Each end wall of a steel substation house needs a beam over its door or panels that ties the two corner posts together and carries the roof's end. The posts stand 1870 mm apart, and their outer edges are rounded to a radius of 7 mm; taking the beam's underside and the wall's outer face as zero, the wall below is 40 mm deep, and the roof's flat soffit lies 66 mm up and reaches 88 mm in. One post of the door wall has a door stop that juts 25 mm toward the other post, 38 mm behind the face, with its bend starting at 33 mm. The roof's 425 kg, an estimate, spread over 14 m of wall, put 300 N/m on the beam, which spans a 985 mm door opening on one wall; it stands in driving rain, and 400 are needed a year.

I fold this beam from 2 mm DC01 as an open channel, which can be welded to its neighbours from inside and painted with the house. The face is 66 mm high. The lower flange is 40 mm deep, to cover the wall below, and the upper one 88 mm, so that the soffit bears on it over its whole depth.

The load is small: over the door it bends the beam with 300 × 0.985² / 8 = 36 N m. The ends matter more. A tab 27 mm wide and 46 mm high is folded down from the upper flange at each end and lies flat against the post, as a face to weld. That weld alone doesn't keep the rain out: a face that ended level with the tabs would stay 2 to 7 mm clear of the posts' rounded edges, and a notch across the whole upper fold would leave a hole of 5 × 5 mm in each top corner, too much to fill soundly in 2 mm sheet. So the face reaches 1.5 mm further at each end, which leaves a groove 0.6 mm wide at its root and 5.5 mm at its mouth. Only beside the two folds, in the top and bottom 5 mm, is the root up to 2 mm wide. The upper fold runs to the beam's end, and a slit of 1 mm parts it from the tab. I have the groove welded shut from outside, over the full 66 mm, and the slit from above before the roof goes on; both welds are dressed before the house is painted.

Beyond 33 mm from the face, both flanges are cut back by 26 mm at the ends, because the door stop would otherwise be in the way. Only one post has that stop, but I cut both ends alike, so one piece serves both walls.

The part in CadQuery (millimetres):

```python
"""End header."""

import cadquery as cq

WIDTH = 2200
WALL_TOP = 2420
SKIN = 2
WALL = 40
LIP = 20
BEND = 3
POST_BEND = 5
FOLD = BEND + SKIN
HEAD = 2354
STOP_W = 25
POST_END = 165
HEADER_TOP = 88
FACE_OUT = 1.5  # the face reaches so far past the tabs, toward the posts' rounded edges

length = WIDTH - 2 * POST_END

high, low, end = WALL_TOP - HEAD, WALL - POST_BEND - SKIN, length / 2

channel = (
    cq.Workplane("YZ")
    .moveTo(HEADER_TOP, high)
    .lineTo(FOLD, high)
    .tangentArcPoint((0, high - FOLD), relative=False)
    .lineTo(0, FOLD)
    .tangentArcPoint((FOLD, 0), relative=False)
    .lineTo(WALL, 0)
    .lineTo(WALL, SKIN)
    .lineTo(FOLD, SKIN)
    .tangentArcPoint((SKIN, FOLD), relative=False)
    .lineTo(SKIN, high - FOLD)
    .tangentArcPoint((FOLD, high - SKIN), relative=False)
    .lineTo(HEADER_TOP, high - SKIN)
    .close()
    .extrude(end)
)

flange_notch = cq.Workplane(origin=(end - STOP_W - 1, low, 0)).box(
    STOP_W + 1, HEADER_TOP - low, high, centered=False
)
# room for the tab's bend; the face's upper fold runs on to the end
bend_notch = cq.Workplane(origin=(end - FOLD, FOLD, high - FOLD)).box(
    FOLD, low - FOLD, FOLD, centered=False
)
# narrows the groove that is welded shut from outside
face_end = cq.Workplane(origin=(end, 0, FOLD)).box(
    FACE_OUT, SKIN, high - 2 * FOLD, centered=False
)

end_tab = (
    cq.Workplane("XZ", origin=(0, FOLD + 1, 0))
    .moveTo(end, LIP)
    .lineTo(end, high - FOLD)
    .tangentArcPoint((end - FOLD, high), relative=False)
    .lineTo(end - FOLD - 1, high)
    .lineTo(end - FOLD - 1, high - SKIN)
    .lineTo(end - FOLD, high - SKIN)
    .tangentArcPoint((end - SKIN, high - FOLD), relative=False)
    .lineTo(end - SKIN, LIP)
    .close()
    .extrude(-(low - FOLD - 1))
)

result = (
    channel.cut(flange_notch)
    .cut(bend_notch)
    .union(face_end)
    .union(end_tab)
    .mirror("YZ", union=True)
)
```
